Hold the outer ring of a motor's front bearing against its shoulder, so that a push of 120 N along the shaft can't move it. Using the bearing's exposed end face as datum, the outer ring is 62 mm across outside and 52.4 mm inside, with a 1 mm edge radius, and it stands 0.2 mm proud of the boss round it. The boss has four M4 threads at ±25.5, ±25.5 mm from the axis. A 38 mm shaft collar turns in the middle at up to 6,000 rpm. The live winding starts 9 mm behind the datum, and the housing's bore is 99.2 mm. The M4 screw heads are 3.1 mm high. It lives inside a sealed motor; 12,000 are needed a year.

A flat plate is enough, so it is pierced and blanked from 2.5 mm DC01 in one stroke of a compound die. Tumbling removes the burrs, which mustn't come loose next to a bearing, and zinc plating protects the cut edges.

The hole is 55 mm. The plate therefore bears on the outer ring from 55 mm to where its edge radius begins at 60 mm, and stays clear of the bearing's shield and the turning collar. Because the ring stands 0.2 mm proud, the plate meets it before the boss. The four screws pull 6 mm outside the ring's bearing edge, so they then bend the plate's corners down until these rest on the boss too. That takes roughly 500 N a screw, well within an M4's preload, and so the ring is held with about 2 kN against the push of 120 N.

The outline is 70 mm square with R12 corners, which reach 44.5 mm from the axis and clear the housing by 5 mm. Plate and screw heads together stand 5.6 mm high, leaving 3.4 mm to the winding.

The part in build123d (millimetres):

```python
"""Bearing retainer. Clamps the fixed bearing's outer ring on the flange's shoulder."""

import math
from build123d import *

CLEAR_DRILL = {3: 3.4, 4: 4.5}
BOSS_D = 72  # round the front bearing
RETAINER = (70, 12, 55, 2.5)  # square, corner radius, hole, thick
RETAINER_SCREWS = [(BOSS_D / 2 * x / math.sqrt(2), BOSS_D / 2 * y / math.sqrt(2)) for x in (-1, 1) for y in (-1, 1)]

side, corner, hole, thick = RETAINER
with BuildPart() as retainer:
    with BuildSketch():
        RectangleRounded(side, side, corner)
        Circle(hole / 2, mode=Mode.SUBTRACT)
        with Locations(*RETAINER_SCREWS):
            Circle(CLEAR_DRILL[4] / 2, mode=Mode.SUBTRACT)
    extrude(amount=thick)

result = retainer.part
```
